The lid of a welded hardener tank is held by four hinged bolts, and this ring joins the tank's shell, 140 mm outside and 2 mm thick, to a flat rim of 124 mm inside and 152 mm outside diameter above it. Measured down from the rim's underside, four bolt brackets 20 mm wide and 16 mm high are welded on at 22 mm, evenly spaced, and each bolt pulls upwards with 930 N, 14 mm outside the wall, at the relief pressure of 0.25 MPa. The tank also runs under vacuum and is wiped with solvent; 240 rings a year are needed.

Each bolt bends the wall about its middle, so half the wall adds to the 14 mm. That puts 930 N x 15 mm = 14 N m into a 2 mm wall, and 930 N x 17 mm = 15.8 N m into a 6 mm one. Half goes up and half down. If only a strip as wide as the bracket carries it, a 2 mm wall would see 7,000 / (20 x 2² / 6) = 525 MPa and yield. At 6 mm it is 7,900 / (20 x 6² / 6) = 66 MPa, so 6 mm it is, and only here; the long shell can stay thin.

The outside is 140 mm, flush with the shell, so that the weld can be dressed smooth; the extra thickness goes inwards, to 128 mm. The ring is 66 mm high. That leaves 36 mm below the brackets, where the bending can fade before the thin shell starts.

A strip of 304 is laser-cut, rolled and butt-welded, with a 0.2 mm gap at the seam. Turning it from thick tube would waste more steel, and a forging isn't worth its die at this number.

The model, in FreeCAD:

```python
"""Small collar. z = 0 is its lower end, on the shell; the rim's underside is at z = 66."""

import math
import FreeCAD as App
import Part
from FreeCAD import Vector

SMALL_D = 140
SEAM = 0.2
COLLAR_T, COLLAR_H = 6, 66  # the collar bears the clevises' moment at 0.25 MPa


def shell_angle(d):
    return 360 - math.degrees(2 * SEAM / d)


outer = SMALL_D
t = COLLAR_T
height = COLLAR_H
angle = shell_angle(SMALL_D)

p = Part.makeCylinder(outer / 2, height, Vector(0, 0, 0), Vector(0, 0, 1), angle)
p = p.cut(Part.makeCylinder(outer / 2 - t, height))

result = p
Part.show(result)
```
